At 9,000 rpm this rotor of a 40 mm fan must move 4.8 l/s free and build 104 Pa shut off, inside a duct of 37.6 mm bore; 500,000 are needed a year, in flame class V-0. Heights are from the outlet face: fixed parts in the duct reach 4.3 mm, the inlet face is at 20 mm, and knocks shift the rotor 0.8 mm towards it. It must hold a steel cup of 21.2 mm, from 7.4 to 18 mm, 0.5 mm thick, with a 9 mm centre hole and five 2 mm holes at radius 6.8 mm; a magnet of 17.6 mm bore, to be stopped at 16.5 mm inside the cup; and a 2 mm shaft ending at 18 mm, knurled from 14.4 mm. It bears on a 2.9 mm washer at 14.2 mm, clears a stator reaching 16.25 mm, and needs room for balancing putty.

Blades, hub and the grip on cup and shaft come from one shot of PBT-GF30 V0, moulded round both in a straight-pull tool and gated on the axis.

Five blades of 58.5° leave gaps seen along the axis, so the tool opens without slides. They rise 9.2 mm at the root and 12.2 mm at the tip, and end at 36.6 mm, 0.5 mm off the duct. They are 1.1 mm thick in the middle and 0.85 mm at the edges, so that they fill. Each pulls with about 3 N at speed, only 0.2 MPa at its root.

The hub is 23.2 mm across with walls of about 1 mm and a top at 19 mm, which leaves 0.2 mm after a knock. Plastic runs through the cup's five holes into heads that lock it and stop the magnet; putty goes between them. A ribbed 5 mm boss holds the shaft, and its nose narrows to 3.6 mm to bear on the washer.

The part in CadQuery (millimetres):

```python
"""Impeller."""

from math import hypot, radians, tan
import cadquery as cq

DRAFT = 0.6
SHUT_DRAFT = 3
BEARING_BORE = 2
BEARING_W = 2.3
CLIP_Z = 1.6
CLIP_BORE = 1.5
WASHER_T = 0.3
FRONT_BEARING_Z = 11.6
NOSE_Z = FRONT_BEARING_Z + BEARING_W + WASHER_T
SHAFT_D = BEARING_BORE - 0.01  # within 0.002, so that it slides through the smallest inner ring
SHAFT_Z, SHAFT_END, SHAFT_CHAMFER, KNURL_D, KNURL_Z = 0.8, 18, 0.2, 2.1, NOSE_Z + 0.2
GROOVE_W = 0.5  # the clip's groove in the shaft is as wide as the narrowest grooving tool
ANCHOR_Z, ANCHOR_W, ANCHOR_D = 16.3, 0.7, 1.75  # groove that locks the shaft in the hub
HUB_R, HUB_Z, TIP_R = 11.6, 7.4, 18.3
BLADES, BLADE_ANGLE, BLADE_SPAN, TRAIL_Z, LEAD_Z, CAMBER = 5, -93.5, 58.5, 8, 17.2, 0.5
TIP_TRAIL_Z, TIP_LEAD_Z = 6.2, 18.4  # a blade's tip reaches further toward both faces than its root
SWEPT_Z = TIP_TRAIL_Z - 1
BLADE_MIDDLE, BLADE_BLEND = 1.1, 1
BLADE_EDGE = 0.85  # the edges are left thick enough to fill
HUB_TOP, HUB_CORNER = 19, 2.2
HUB_ROOF, PAD_STEP = 1, 0.05
HUB_BOSS_D, NOSE_D, NOSE_H, RIB_T, RIB_H = 5, 3.6, 0.7, 0.8, 1.1
YOKE_D, YOKE_T, YOKE_BEND, YOKE_BORE, LOCK_R, LOCK_D = 21.2, 0.5, 1, 9, 6.8, 2
YOKE_TOP = HUB_TOP - HUB_ROOF
HEAD_W, HEAD_T = 3.2, 0.8  # heads of the studs, inside the yoke
MAGNET_BORE = 17.6
MAGNET_TOP = YOKE_TOP - YOKE_T - YOKE_BEND


def lean(length, angle=DRAFT):
    return length * tan(radians(angle))


def ring(outside, bore, height):
    return cq.Workplane("XY").circle(outside / 2).circle(bore / 2).extrude(height)


def turned(*profile):
    """A profile of (r, z) revolved about the axis."""
    return cq.Workplane("XZ").polyline(profile).close().revolve(360, (0, 0, 0), (0, 1, 0))


def add_around(body, part):
    """The body with the part repeated about the axis, once per blade."""
    for k in range(BLADES):
        body = body.union(part.rotate((0, 0, 0), (0, 0, 1), k * 360 / BLADES))
    return body


def blade_line(r, s):
    """Height of the blade's middle line, and its slope, at the share s of the way from trailing to leading edge."""
    out = (r - HUB_R) / (TIP_R - HUB_R)
    trail = TRAIL_Z + out * (TIP_TRAIL_Z - TRAIL_Z)
    rise = LEAD_Z + out * (TIP_LEAD_Z - LEAD_Z) - trail
    return trail + rise * (s + CAMBER * s * (1 - s)), rise * (1 + CAMBER * (1 - 2 * s)) / (r * radians(BLADE_SPAN))


def blade_sweep(inner, outer, floor=None):
    """One blade between two radii, from trailing to leading edge; with a floor, the room under its middle line, which widens downward."""
    sections = []
    for s in (k / 6 for k in range(7)):
        z, half = blade_line(HUB_R, s)[0], (BLADE_EDGE + (BLADE_MIDDLE - BLADE_EDGE) * 4 * s * (1 - s)) / 2
        root, tip = (half * hypot(1, blade_line(r, s)[1]) for r in (inner, outer))

        def point(r, off=0):
            return r, blade_line(r, s)[0] - z + off

        def face(k):
            return [
                point(inner, k * (root + BLADE_BLEND)),
                point(inner + BLADE_BLEND / 2, k * root),
                point(inner + BLADE_BLEND, k * root),
                point(outer, k * tip),
            ]

        plane = (
            cq.Workplane("XY", origin=(0, 0, z))
            .transformed(rotate=(0, 0, BLADE_ANGLE + BLADE_SPAN * s))
            .transformed(rotate=(90 + SHUT_DRAFT * (2 * s - 1), 0, 0))
        )
        if floor is None:  # both faces sweep into the hub
            section = plane.bezier(face(-1)).lineTo(*point(outer, tip)).bezier(face(1)[::-1]).close()
        else:
            section = (
                plane.moveTo(inner, floor - z)
                .lineTo(outer + lean(z - floor, SHUT_DRAFT), floor - z)
                .lineTo(*point(outer))
                .lineTo(*point(inner))
                .close()
            )
        sections.append(section.val())
    return cq.Workplane(obj=cq.Solid.makeLoft(sections))


def blade_room():
    """The blades end at the tip circle, and above a cone that falls outward from the hub's rim."""
    return turned((0, HUB_Z), (HUB_R + PAD_STEP, HUB_Z), (TIP_R, SWEPT_Z), (TIP_R, HUB_TOP), (0, HUB_TOP))


def stud_head():
    """The heads lock the yoke in the hub and stop the magnet; the pockets between them take the balancing putty."""
    roof, inner, step = YOKE_TOP - YOKE_T, LOCK_R - HEAD_W / 2, MAGNET_BORE / 2
    return (
        cq.Workplane("XY", origin=(0, 0, roof))
        .center(LOCK_R, 0)
        .rect(YOKE_D / 2, HEAD_W)
        .extrude(MAGNET_TOP - roof)
        .cut(turned((0, MAGNET_TOP), (step, MAGNET_TOP), (step - 0.3, roof - HEAD_T), (inner, roof - HEAD_T), (inner, roof), (0, roof)))
        .intersect(yoke_cup(YOKE_T))
    )


def yoke_cup(inset):
    """The yoke's outside as a solid, or with an inset its inside."""
    return (
        cq.Workplane("XY", origin=(0, 0, HUB_Z))
        .circle(YOKE_D / 2 - inset)
        .extrude(YOKE_TOP - HUB_Z - inset)
        .edges(">Z")
        .fillet(YOKE_BEND + YOKE_T - inset)
    )


def make_shaft():
    shaft = cq.Workplane("XY", origin=(0, 0, SHAFT_Z)).circle(SHAFT_D / 2).extrude(KNURL_Z - SHAFT_Z)
    # the knurled end lies in the hub
    shaft = shaft.union(cq.Workplane("XY", origin=(0, 0, KNURL_Z)).circle(KNURL_D / 2).extrude(SHAFT_END - KNURL_Z))
    shaft = shaft.edges("<Z or >Z").chamfer(SHAFT_CHAMFER)
    for z, width, root in (CLIP_Z, GROOVE_W, CLIP_BORE), (ANCHOR_Z, ANCHOR_W, ANCHOR_D):
        shaft = shaft.cut(ring(2 * SHAFT_D, root, width).translate((0, 0, z)))
    return shaft


height = HUB_TOP - HUB_Z
blade = (  # under each blade the hub's draft is reversed
    blade_sweep(HUB_R - 0.7, HUB_R + 1, HUB_Z - 1)
    .intersect(turned((0, HUB_Z), (HUB_R + PAD_STEP, HUB_Z), (HUB_R + PAD_STEP + lean(height), HUB_TOP), (0, HUB_TOP)))
    .union(blade_sweep(YOKE_D / 2 + 0.1, TIP_R + 1))
    .intersect(blade_room())
)
impeller = turned((0, HUB_Z), (HUB_R, HUB_Z), (HUB_R - lean(height), HUB_TOP), (0, HUB_TOP)).edges(">Z").fillet(HUB_CORNER)
impeller = add_around(impeller, blade).cut(yoke_cup(0))
# studs through the yoke
stud = cq.Workplane("XY", origin=(0, 0, YOKE_TOP)).center(LOCK_R, 0).circle(LOCK_D / 2).extrude(-YOKE_T)
impeller = add_around(impeller, stud)
impeller = add_around(impeller, stud_head())
impeller = impeller.union(
    turned((0, NOSE_Z), (NOSE_D / 2, NOSE_Z), (HUB_BOSS_D / 2 - 0.1, NOSE_Z + NOSE_H), (HUB_BOSS_D / 2, YOKE_TOP), (0, YOKE_TOP))
)
# ribs of the shaft's boss
rib = cq.Workplane("XY", origin=(0, 0, YOKE_TOP - RIB_H)).box(YOKE_BORE / 2 - 0.4, RIB_T, RIB_H, centered=(False, True, False))
impeller = add_around(impeller, rib).cut(make_shaft())

result = impeller
```
